Leaves sometimes jam in the shredding chamber of a garden machine. This part closes the opening through which the user clears them, with the engine stopped.

Datum: centre of the opening, on the outside of the chamber's back wall, which leans 17 degrees from upright.
- Round opening, 170 mm across.
- Four M8 studs, 16 mm long, stand square to the wall on a 210 mm circle, at 45 degrees to the vertical. Each has a weld collar 9 mm across and 1 mm high at its root.
- The wall is free to 130 mm from the centre.
- Leaves, grit and small stones strike the inside.
- It comes off with one spanner, and must go back on without care about which way round.

3,000 a year.

Nothing here needs depth, so a flat disc of 2 mm DC01 sheet is enough, laser cut and powder coated.

It is 242 mm across. That laps the wall by 36 mm all round the opening, leaves 11 mm of metal outside the stud holes, and stays within the free part of the wall.

The four holes are 10 mm rather than the usual 9 mm for M8. They pass over the 9 mm weld collars, so the sheet lies flat on the wall instead of resting on the collars, and they allow for studs welded slightly out of place. The holes are evenly spaced on their circle, so the cover fits in any of four positions and either face out.

How well 2 mm stands up to stones thrown by the hammers is to be tested.

CAD program (OpenSCAD, mm):

```openscad
// Housing cover.

$fn = 96;

STUD_HOLE = 10;
SHEET = 2;  // thickness
COVER_STUD_R = 105;

eps = 0.1;

difference() {
    cylinder(r = COVER_STUD_R + 16, h = SHEET, $fn = 360);

    for (a = [45 : 90 : 315])
        rotate(a)
            translate([COVER_STUD_R, 0, -eps])
                cylinder(d = STUD_HOLE, h = SHEET + 2 * eps);
}
```
